This part closes the lower end of a small stepper motor and bolts it on top of a machine bracket. Heights count upward from the bracket's face.

- Bracket: four M2.5 screws from below on a 23 mm square, entering up to 3.5 mm; centring recess for a NEMA 11 pilot, 22 mm across and 2 mm high.
- Stator: 28 mm square, starting at 7.5 mm, bore 16 mm. The rotor inside starts at 9.5 mm and has only 0.05 mm of air gap.
- Bearing: 14 mm outside, 4 mm wide, lower face at 0.75 mm. A shim and a wave washer, both 13.8 mm outside, lie under it.
- An 8 mm shaft passes out below.
- Coil ends hang 2.8 mm below the stator, 9 to 12.3 mm from the axis to the sides of an octagon.
- Four M2.5 tie screws come from above on the same square and end at 3.8 mm.
- Bearing side load 100 N. 5,000 a year; tools without side slides.

The air gap governs this part: bearing and stator must share one axis. I cast it in A380, then turn the bearing seat together with a 15.994 mm spigot that enters the stator's bore by 1.3 mm.

The seat is open from above and ends on a 2 mm floor formed by the 22 mm pilot. Shim, washer and bearing therefore drop in from one side. An 8.4 mm hole clears the shaft.

An octagonal room 5.7 mm deep clears the coils and leaves a floor of 3.8 mm over the pilot, 1.8 mm outside it and 1.4 mm over the relief ring. Its 2° draft, and 1° outside, let the casting leave a plain two-part die. The pilot, the relief ring and the shaft's hole have no draft, so they are turned after casting. The boss round the bearing seat keeps at least 1.35 mm of wall, and the spigot above it 1 mm.

Both sets of screws share four M2.5 holes tapped right through. The tie screws use the upper 3.7 mm, which leaves 3.8 mm for the bracket's screws. A shallow relief ring surrounds the pilot.

The model, in CadQuery:

```python
"""Front cap."""

import math

import cadquery as cq

LEAD_IN = 0.3
FRAME, CORNER_R, HOLE_SQUARE = 28, 2, 23
PILOT_D, PILOT_H = 22, 2
RELIEF_ID, RELIEF_OD, RELIEF_DEPTH = 23.2, 25.2, 0.4
FRONT_CAP_H = 7.5
TIE_D = 2.5
TIE_SINK_D = 2.9
OUTER_DRAFT, INNER_DRAFT = 1, 2
CAVITY, CAVITY_R, CAVITY_FLOOR_R, CAVITY_DEPTH = 12.6, 1.5, 0.6, 5.7  # octagonal room for the coil ends, from the axis to a side
BOSS_D, SPIGOT_H, SPIGOT_PLAY = 16.7, 1.3, 0.006  # bearing boss, and its spigot in the stator's bore
SHAFT_HOLE_D = 8.4
POLES = 8
STATOR_BORE = 16
POLE_ANGLE = 360 / POLES
BEARING_D = 14


def half_section(points):
    """The sketch that a round piece is revolved from: (radius, height) corners."""
    return cq.Workplane("XZ").polyline(points).close()


def coil_room():
    """The ring-shaped room round the bearing boss, drawn upward from the stator's face at z = 0; the cap turns it over."""
    corner = CAVITY / math.cos(math.radians(POLE_ANGLE / 2))
    outline = cq.Sketch().regularPolygon(corner, POLES, POLE_ANGLE / 2).vertices().fillet(CAVITY_R)
    boss_r = BOSS_D / 2
    boss = cq.Solid.makeCone(boss_r, boss_r + CAVITY_DEPTH * math.tan(math.radians(INNER_DRAFT)), CAVITY_DEPTH)
    return (
        cq.Workplane("XY")
        .placeSketch(outline)
        .extrude(CAVITY_DEPTH, taper=INNER_DRAFT)
        .cut(cq.Workplane(obj=boss))
        .faces(">Z")
        .edges()
        .fillet(CAVITY_FLOOR_R)
    )


def spigot_section(face, way):
    """The spigot that centres a cap in the stator; it stands from height face along way."""
    r, end = (STATOR_BORE - SPIGOT_PLAY) / 2, face + way * SPIGOT_H
    return half_section([(0, face), (r, face), (r, end - way * LEAD_IN), (r - LEAD_IN, end), (0, end)])


top = FRONT_CAP_H + SPIGOT_H
seat, pilot = BEARING_D / 2, PILOT_D / 2
cap = (
    cq.Workplane("XY", origin=(0, 0, FRONT_CAP_H))
    .workplane(invert=True)
    .placeSketch(cq.Sketch().rect(FRAME, FRAME).vertices().fillet(CORNER_R))
    .extrude(FRONT_CAP_H, taper=OUTER_DRAFT)
)
cap = cap.cut(coil_room().rotate((0, 0, 0), (1, 0, 0), 180).translate((0, 0, FRONT_CAP_H)))
cap = cap.union(spigot_section(FRONT_CAP_H, 1).revolve(360, (0, 0, 0), (0, 1, 0)))
# pilot, and the relief ring round it
cap = cap.union(
    half_section([(0, 0), (pilot, 0), (pilot, LEAD_IN - PILOT_H), (pilot - LEAD_IN, -PILOT_H), (0, -PILOT_H)])
    .revolve(360, (0, 0, 0), (0, 1, 0))
)
cap = cap.cut(cq.Workplane("XY").circle(RELIEF_OD / 2).circle(RELIEF_ID / 2).extrude(RELIEF_DEPTH))
# seat for the shim, the wave washer and the bearing
cap = cap.cut(
    half_section([(0, top), (seat + LEAD_IN, top), (seat, top - LEAD_IN), (seat, 0), (SHAFT_HOLE_D / 2, 0), (SHAFT_HOLE_D / 2, -PILOT_H), (0, -PILOT_H)])
    .revolve(360, (0, 0, 0), (0, 1, 0))
)
# tapped through: tie screws from above, the bracket's screws from below
cap = (
    cap.copyWorkplane(cq.Workplane("XY").workplane(invert=True))
    .rarray(HOLE_SQUARE, HOLE_SQUARE, 2, 2)
    .cskHole(TIE_D, TIE_SINK_D, 90)
)

result = cap
```
